One coil for one pole of a radial magnetic bearing. Sixteen go into each pump, 16,000 a year, and they cannot be wound in place.

The core has eight straight poles, 45° apart, pointing inward. Each is 6 mm wide and 12 mm long along the shaft. Pole tips lie on a 24.6 mm circle, the slot floor on 44 mm. Insulation on the pole is 0.1 mm thick.

Requirements:
- At least 0.45 T across the 0.3 mm air gap with 0.6 A steady; 2 A for short peaks.
- Every pole carries a coil, fitted from the bore.
- Apart from the ends to be soldered, no more than 3.5 mm beyond the core's end faces.
- Ends soldered into a 0.8 mm board under the coils: 0.6 mm holes, 15.8 mm from the shaft's axis, 1.2 mm either side of the pole's middle.
- Potted in epoxy afterwards, at 130 °C; 120 °C when the pump is baked.

The field sets the turns: 0.45 × 0.0003 / (4π × 10⁻⁷) = 107 ampere-turns, or 179 turns at 0.6 A. I take 200 turns of 0.236 mm copper wire, wound on a former and impregnated so that the coil keeps its shape while it is slid on.

The neighbouring coil limits the build. The coil starts 14.5 mm from the axis, where half of a pole's 45° share is 6.0 mm wide. A build of 2.8 mm on the 6 mm pole makes a half width of 5.8 mm, which leaves about 0.4 mm between coils. Radially the coil is 5.8 mm long and ends at 20.3 mm, inside the slot floor at 22. Copper fills 0.58 of the section, which a former can reach.

The opening is 6.4 × 12.4 mm: 0.2 mm a side for insulation and resin. Corners are rounded to suit the wire. Two straight tails leave the lower side at the board's holes and stand 0.4 mm through it for soldering. Each is the wire's end doubled back, twisted and tinned: about 0.5 mm thick, where the model draws 0.4, and it passes the 0.6 mm hole.

The model, in build123d:

```python
"""Radial magnet coil, in its place in the pump.

z is the shaft's axis and counts from the pump's underside. The core's middle is at z = 68; the pole stands at 157.5° from x.
"""

from collections import namedtuple
from itertools import accumulate
from build123d import *

PLAY = 0.1
COLUMN_Z = 54
Core = namedtuple("Core", "poles start width length build leads hole")
BEARING = Core(8, 0, 6, 12, 2.8, ("X1", "Y1", "COM", "X2", "Y2"), 0.6)
SENSOR = Core(4, 67.5, 5, 3, 1.5, ("OSCA", "X", "Y", "OSCB"), 0.6)  # its poles stand midway between the bearing's
MOTOR = Core(6, 0, 6, 14, 4.7, ("U", "V", "W"), 1.2)
COIL_PLAY = 0.2  # between a coil and its bare pole, for 0.1 of insulation and the resin
COIL_R = 14.5
COIL_L = 5.8
TAIL_R = 15.8
TAIL_Y = 1.2
BOARD_T = 0.8
SHORT_RING = 7
LONG_RING = 10
HOUSING_SPIGOT = 6
END_PLAY = 2
LOW_BEARING_Z, _, LOW_SENSOR_Z, _, MOTOR_Z, _, TOP_SENSOR_Z, _, TOP_BEARING_Z, CORES_TOP = accumulate([
    COLUMN_Z + HOUSING_SPIGOT + END_PLAY, BEARING.length, SHORT_RING, SENSOR.length, LONG_RING, MOTOR.length,
    LONG_RING, SENSOR.length, SHORT_RING, BEARING.length])
LEADS = {LOW_BEARING_Z: 157.5, MOTOR_Z: 202.5, TOP_BEARING_Z: 247.5, LOW_SENSOR_Z: 112.5, TOP_SENSOR_Z: -67.5}
BEARINGS = (LOW_BEARING_Z, TOP_BEARING_Z)
DOWN = (Align.CENTER, Align.CENTER, Align.MAX)


def make_coil(c):
    """One pole's coil, with its two tinned tails."""
    with BuildPart() as p:
        with BuildSketch(Plane.YZ):
            RectangleRounded(c.width + 2 * c.build, c.length + 2 * c.build, c.build)
            RectangleRounded(c.width + 2 * COIL_PLAY, c.length + 2 * COIL_PLAY, 0.3, mode=Mode.SUBTRACT)
        extrude(amount=COIL_L)
        with Locations([(TAIL_R - COIL_R, y, -c.length / 2 - c.build) for y in (-TAIL_Y, TAIL_Y)]):
            Cylinder(c.hole / 2 - PLAY, BOARD_T + 0.4, align=DOWN)
    return p.part


def pole_angles(c):
    return [c.start + 360 / c.poles * i for i in range(c.poles)]


def at(z, turn=0):
    return Location((0, 0, z), (0, 0, turn))


def copies(piece, *places):
    return [place * piece for place in places]


def coils(c, *heights):
    return copies(make_coil(c), *[at(z + c.length / 2, LEADS[z] + a) * Pos(COIL_R, 0) for z in heights for a in pole_angles(c)])


result = [*coils(BEARING, *BEARINGS)][0]
```
